- Upper and lower cross rail of the headboard on a small cargo carrier. One piece must serve both places.
- Datum: the vehicle's centre plane.
- Corner posts stand at both ends, inner faces at ±460 mm; they are 30 mm thick along the vehicle, and the rail may not stand out from them.
- Two upright props bear on the rail's outer face, their middles at ±277 mm.
- A thin skin fills the space between the rails, and a sheet-metal lip lies on the upper one.
- Load: 1 kN pushing outward anywhere on the upper rail, from cargo or a man leaning.
- Outdoors. Keep it light.
- 200 a year.

Between the props the rail spans 554 mm. With 1 kN in the middle the moment is 1 kN x 554 / 4 = 139 Nm, leaving out any help from skin and lip.

The posts allow 30 mm of depth, and I use it all. Square tube, 30 x 30 x 1.2, has a modulus of 1.2 cm³, so the stress is 113 MPa, about half the yield of S235. A thicker wall would add weight for nothing.

Square tube also has flat faces on every side: for the lip on top, the props outside, and the skin's edge below or above. So the same piece fits both places.

It is sawn square, 920 mm long, to butt against the posts. They cover its open ends, and the weld closes them against water. No holes are needed. It is powder coated with the bed.

The part in build123d (millimetres):

```python
"""Head rail. z runs along it from the inner face of one post; the vehicle's centre plane is at z = 460."""

from build123d import *

BOX_V = 500
FACE = 30
DEPTH = 40
TUBE_WALL = 1.2
HEAD_W = 2 * (BOX_V - DEPTH)
w = FACE
h = FACE
wall = TUBE_WALL
length = HEAD_W
mitred = False

with BuildPart() as piece:
    with BuildSketch(Plane.XY.offset(-w * mitred)):
        RectangleRounded(w, h, 2 * wall)
        RectangleRounded(w - 2 * wall, h - 2 * wall, wall, mode=Mode.SUBTRACT)
    extrude(amount=length + 2 * w * mitred)
    if mitred:
        split(bisect_by=Plane((0, 0, 0), z_dir=(1, 0, 1)))
        split(bisect_by=Plane((0, 0, length), z_dir=(1, 0, -1)))

result = piece.part
```
